Tracks and bearings along a pool robot's flank need a cover that keeps hands and hoses out. Its place is given from the robot's centre and the pool floor. A side frame offers four screw bosses that end at x 223, at y/z ±158/75 and ±156/53; its bearing hubs reach x 220. Above, the cover meets the body along a line through z 170 at y 0, 164 at ±77 and 173 at ±170, then down to 100 at ±188. Rollers of 110 mm turn at y ±175, z 55, and end at x 150; their wheels and tracks, up to 78 mm across, reach x 209. At y 0 each track climbs over a drive pulley, to z 142. Behind the cover stands the chassis: its side wall lies at x 160, and it ends at y ±153 at z 124 and at ±162 at z 173. A soft bumper at each lower corner, covering y 134 to 215 and z 28 to 90, plugs in with 5 mm pegs at y/z ±147/65 and ±173/70. Sun and pool water act on it. One piece fits either side: 24,000 a year.

This is a large visible skin with little load, so I mould it in ASA, which stands the sun, with a 3 mm wall. Its outer face lies at x 226, and its inner face rests on the frame's bosses and clears the bearing hubs by 3 mm.

From that face the skirt flares inward and upward to the body's seam, with a 0.5 mm gap to the shells there. The inner edge is cut to an arch, which leaves the wheels free.

The track's lower run hangs at z 16 to 31. A lower edge at z 45 would end 14 mm above it and leave it open to hands and hoses from the side, so from y -160 to 160 the edge runs at z 20. That still leaves the track 4 mm proud underneath, where a finger can touch it. The ends of this apron pass under the bumpers, at least 1 mm clear of them; over the bumpers' lower parts the edge stays at z 45. Beyond y ±160 the wheels' caps, 74 mm across, screen the track down to z 21. All four screws lie where the bumpers will cover them, so none shows. The pegs' holes are 5.1 mm. The shape is symmetric about y 0, so the piece fits either side when turned round.

Each upper slope has a panel sunk by about 0.8 mm. The holes lie along x, the way the mould opens.

The part in CadQuery (millimetres):

```python
"""Side cover."""

import math
import cadquery as cq

WALL = 3
DRAFT = 1
CORNER_R = 1.5
SHUT_LEAN = 3.5
CLEAR = {2.9: 3.2, 3.5: 3.8, 4.2: 4.6}
BODY_Y = 207
BODY_HALF, BODY_TOP, BODY_BOTTOM, BILGE_R = (192, 175), (279, 256), (113, 136), (24, 38)
CROWN_R = 1100
KEEL_R = 3000
SHOULDER_R = 43
SEAM_Z, SEAM_RISE = 205, 0.14
CHEEK_X, CHEEK_Y, CHEEK = 152, 157, [(188, 100), (186, 137), (170, 173), (120, 165), (77, 164), (0, 170)]  # y, z of the side cover's seam
FENDER = [(164, 220, 34, 108, 137, 180, 186), (190, 217, 32, 100, 128, 159, 165), (208, 214, 30, 97, 124, 145, 153), (226, 211, 28, 95, 122, 128, 138)]
COVER_X, FENDER_Y, STEP_Y = 226, 195, (89, 80)
SKIRT_Z, LEG_Y, LEG_Z = 45, 197, 66
APRON = [(160, 20), (160, 29), (148, 34), (138.5, 43.5), (138.5, SKIRT_Z)]  # y, z of the edge that screens the track's lower run; its ends pass under the bumpers, 1 clear of them
ARCH = [(166, 103), (171, 94), (184, 89), (204, 85), (211, 77), (212, 66)]  # x, z
FACET, FACET_DEPTH = [(194, 93), (230, 90), (230, 152), (194, 146)], 1  # x, y of the sunk panel on each slope
COVER_HOLE = (27.5, 109, 4.5)  # y, z, diameter
COVER_SCREWS = [(158, 75), (156, 53)]  # y, z
BUMPER_PEGS, BUMPER_PEG_D = [(147, 65), (173, 70)], 5


def rise(length, angle=DRAFT):
    return abs(length) * math.tan(math.radians(angle))


def polar(r, angle, centre=(0, 0)):
    return centre[0] + r * math.cos(math.radians(angle)), centre[1] + r * math.sin(math.radians(angle))


def flip(points):
    """The points mirrored in the first coordinate, in reverse order."""
    return [(-a, b) for a, b in points[::-1]]


def oval(y, half, mid, top, bottom, upper_r, lower_r):
    """A crowned section of the body, widest at the height mid."""
    section = cq.Workplane("XZ", origin=(0, y, 0))
    for high, r, crown, power, lean in ((top - mid, upper_r, -CROWN_R, 2, 0), (bottom - mid, lower_r, KEEL_R, 2.7, rise(mid - bottom))):
        turns = [math.radians(a) for a in ((0, 4, 14, 30, 48, 66, 82) if power > 2 else (0, 12, 26, 42, 58, 74, 88))]
        side = [(half - r + r * math.cos(t) ** (2 / power) - lean * math.sin(t) ** (2 / power), math.sin(t) ** (2 / power)) for t in turns]
        side += [((half - r) * f, 1) for f in (0.86, 0.64, 0.34)]
        side = [(x, mid + (high + x * x / (2 * crown)) * f) for x, f in side]
        points = [*side, (0, mid + high), *flip(side)]
        steps = [0, 8, 18, 30, 42, 54, 65, 84, 116, 160, 210]
        ways = [(-rise(1), way * math.copysign(1, high)) for way in (1, -1)]
        section = section.spline(points, tangents=ways, parameters=steps + [420 - s for s in steps[-2::-1]], scale=False)
    return section.wire().val()


def seam_z(y):
    return SEAM_Z + SEAM_RISE * (BODY_Y - (abs(y) if abs(y) > 54 else 27 + y * y / 108))


def flow(sizes, y, power, inset):
    """A size of the body between its middle and a bezel, moved in square to the surface."""
    t, span = abs(y) / BODY_Y, sizes[1] - sizes[0]
    return sizes[0] + span * t ** power + inset * math.hypot(1, span * power * t ** (power - 1) / BODY_Y)


def skin(inset=0):
    """The body as one solid, running on past both bezels."""
    sections = [
        oval(y, flow(BODY_HALF, y, 2, -inset), seam_z(y), flow(BODY_TOP, y, 2, -inset), flow(BODY_BOTTOM, y, 8, inset), SHOULDER_R - inset, flow(BILGE_R, y, 2, -inset))
        for y in range(-216, 217, 27)
    ]
    return cq.Workplane(obj=cq.Solid.makeLoft(sections))


def cheek_zone():
    """Where the right side cover takes over from the body's shells."""
    rim, crest = CHEEK[:3], CHEEK[3:]
    return (
        cq.Workplane("YZ", origin=(CHEEK_X, 0, 0))
        .polyline([*flip(rim), *rim])
        .spline([*crest, *flip(crest[:-1]), (-rim[2][0], rim[2][1])], includeCurrent=True)
        .close()
        .extrude(90)
    )


def fender_section(row, inset):
    x, nose, r, low, foot, step, crest = row
    nose, r = nose - inset, r - inset
    slope = math.atan2(foot - low, FENDER_Y - STEP_Y[0])
    lift = inset * 1.3
    height = lambda y: low - inset * 1.05 + (FENDER_Y - y) * math.tan(slope)
    centre = (nose - r, height(nose - r) - r / math.cos(slope))
    start, bend, end = (polar(r, a, centre) for a in (0, 45 - math.degrees(slope) / 2, 90 - math.degrees(slope)))
    stair = [(STEP_Y[0] - inset * 0.8, height(STEP_Y[0] - inset * 0.8)), (STEP_Y[1] - inset * 0.8, step - lift)]
    back = flip([end, *stair])
    return (
        cq.Workplane("YZ", origin=(x, 0, 0))
        .polyline([(-nose, 10), (nose, 10), start])
        .threePointArc(bend, end)
        .polyline(stair, includeCurrent=True)
        .threePointArc((0, crest - lift), back[0])
        .polyline(back[1:], includeCurrent=True)
        .threePointArc(*flip([start, bend]))
        .close()
        .val()
    )


def fender_loft(inset=0):
    return cq.Workplane(obj=cq.Solid.makeLoft([fender_section(row, inset) for row in FENDER]))


def fender(inset=0):
    """The side cover's flared skirt as a solid."""
    body = fender_loft(inset)
    if inset:
        body = body.cut(cq.Workplane("YZ", origin=(COVER_X - inset, 0, 100)).rect(500, 200).extrude(20))
    return body.faces(">X").edges("not <Z").fillet(WALL - inset / 2)


def wheel_arch():
    return (
        cq.Workplane("XZ", origin=(0, 250, 0))
        .spline(ARCH)
        .polyline([(ARCH[-1][0] + 1, 0), (100, 0), (100, 200), (ARCH[0][0] - 1, 200)], includeCurrent=True)
        .close()
        .extrude(500)
    )


def skirt_line():
    """All that lies under the side cover's lower edge."""
    half = [*APRON, (LEG_Y - 12, SKIRT_Z), (LEG_Y, SKIRT_Z + 9), (LEG_Y + 1, LEG_Z), (240, LEG_Z), (240, 0)]
    return cq.Workplane("YZ", origin=(100, 0, 0)).polyline(half + flip(half)).close().extrude(150)


def chassis_notch():
    x = ARCH[0][0] + 0.5
    more = 2 * rise(x - 140, SHUT_LEAN)
    return (
        cq.Workplane("YZ", origin=(x, 0, 150))
        .rect(2 * CHEEK_Y, 100)
        .workplane(offset=140 - x)
        .rect(2 * CHEEK_Y + more, 100 + more)
        .loft(ruled=True)
    )


def facets():
    floor = fender_loft().translate((1, 0, -FACET_DEPTH))
    panel = cq.Workplane("XY", origin=(0, 0, 95)).polyline(FACET).close().extrude(45)
    return panel.mirror("XZ", union=True).cut(floor)


cover = fender().cut(cq.Workplane().add(wheel_arch()).add(skirt_line()).add(skin(WALL / 2)).add(facets()))
cover = cover.union(skin().intersect(cheek_zone()))
shape = cover.val()


def in_corner(edge):
    """Whether the edge lies in the corner between the fender and the body's skin, both freeform."""
    spot = edge.positionAt(0.5)
    return (
        ARCH[0][0] + 2 < spot.x < BODY_HALF[0]
        and spot.z > BODY_BOTTOM[0]
        and all(face.geomType() == "BSPLINE" for face in edge.ancestors(shape, "Face").Faces())
    )


cover = cover.edges().filter(in_corner).fillet(CORNER_R)
cover = cover.cut(cq.Workplane().add(skin(WALL)).add(fender(WALL)).add(chassis_notch()))

holes = [COVER_HOLE, *[(*spot, CLEAR[3.5]) for spot in COVER_SCREWS], *[(*spot, BUMPER_PEG_D + 0.1) for spot in BUMPER_PEGS]]
for y, z, d in holes:
    cover = cover.cut(cq.Workplane("YZ", origin=(COVER_X - 5, 0, 0)).pushPoints([(y, z), (-y, z)]).circle(d / 2).extrude(10))

result = cover
```
